The pilot of a small racing quadcopter tilts the camera by hand, and it must then stay put through knocks. This part joins camera to canopy. Sizes in mm from the pivot: x along the tilt axis, z along the line of sight.

- Camera holder: 8 × 8 with 1.5 corner radii, from z = −3 to 2.5, put in from behind and glued. It must not turn.
- Behind it, from z = −3 back, is an 11 mm square sensor board.
- Lens: a 7 mm thread runs forward from the holder to a 10 mm shoulder at z = 5.2, which needs room to turn for focusing.
- Canopy: ribs at x = ±6.1, with notches that are open below and behind. Above and in front, their edges lie 1.5 from the pivot; their floors lie at x = ±6.8.
- M1.2 thread-forming screws come in along x from each side, their tips at x = ±4.3.
- Seen from the front, it should fill most of the canopy's lens opening, 11.6 wide and 14.7 high, at any tilt.
- Yearly need: 20,000.

A ball fills an opening equally well at any tilt, so the cradle is a sphere of 6.8 mm radius about the pivot, moulded in polycarbonate.

It is cut to flats at x = ±5.9, which clear the ribs by 0.2 mm. Its front is cut at z = 4.8, leaving 0.4 mm under the lens's shoulder for focusing. The back is cut at −2.2, ahead of the sensor board.

A square pocket, 8.25 mm wide, keeps the holder from turning. It widens slightly towards the back for release. Its floor at z = 2.5 sets the camera's depth, and a 7.3 mm hole passes the lens thread.

Trunnions of 2.9 mm sit in the notches and end at x = ±6.7, so the canopy clamps on their faces. The 1.0 mm pilot holes give each screw about 2 mm of thread, and its tip stops short of the holder. The mould parts at the ball's equator, with a slide for each trunnion.

CAD program (CadQuery, mm):

```python
"""Camera cradle."""

import cadquery as cq

DRAFT = 1
LEAD_IN = 0.3
M12_PITCH = 0.25
M12_CLEAR = 1.35
M12_PILOT = 1
BALL_R = 6.8
BALL_FLAT = 5.9
TRUNNION_X = 6.7
TRUNNION_D = 2.9
BALL_FRONT = 4.8
BALL_BACK = 2.2
LENS_CLEAR = 7.3
HOLDER_W = 8
HOLDER_R = 1.5
HOLDER_Z = (-3, 2.5)
HOLDER_PLAY = 0.25


def cradle_pocket():
    """Square seat for the camera's holder, which it keeps from turning."""
    seat = (
        cq.Sketch()
        .rect(HOLDER_W + HOLDER_PLAY, HOLDER_W + HOLDER_PLAY)
        .vertices()
        .fillet(HOLDER_R)
    )
    return (
        cq.Workplane("YX", origin=(0, 0, HOLDER_Z[1]))
        .placeSketch(seat)
        .extrude(HOLDER_Z[1] + BALL_BACK, taper=-DRAFT)
    )


def cradle_pilots():
    """The two screws' pilot holes, with their lead-ins."""
    return (
        cq.Workplane("XY")
        .polyline([
            (-TRUNNION_X, 0),
            (-TRUNNION_X, M12_CLEAR / 2),
            (-TRUNNION_X + M12_PITCH, M12_PILOT / 2),
            (TRUNNION_X - M12_PITCH, M12_PILOT / 2),
            (TRUNNION_X, M12_CLEAR / 2),
            (TRUNNION_X, 0),
        ])
        .close()
        .revolve(360, (0, 0), (1, 0))
    )


pocket, pilots = cradle_pocket(), cradle_pilots()
ball = (
    cq.Workplane("XY")
    .sphere(BALL_R)
    .rotate((0, 0, 0), (0, 0, 1), 90)
    .intersect(
        cq.Workplane("XY", origin=(0, 0, -BALL_BACK))
        .box(2 * BALL_FLAT, 3 * BALL_R, BALL_BACK + BALL_FRONT, centered=(True, True, False))
    )
)
trunnions = (
    cq.Workplane("YZ", origin=(-TRUNNION_X, 0, 0))
    .circle(TRUNNION_D / 2)
    .extrude(2 * TRUNNION_X)
    .faces("<X or >X")
    .edges()
    .chamfer(LEAD_IN / 2)
)
cradle = (
    ball.union(trunnions)
    .cut(pocket)
    .faces(">Z")
    .workplane(origin=(0, 0, 0))
    .hole(LENS_CLEAR)
    .cut(pilots)
)

result = cradle
```
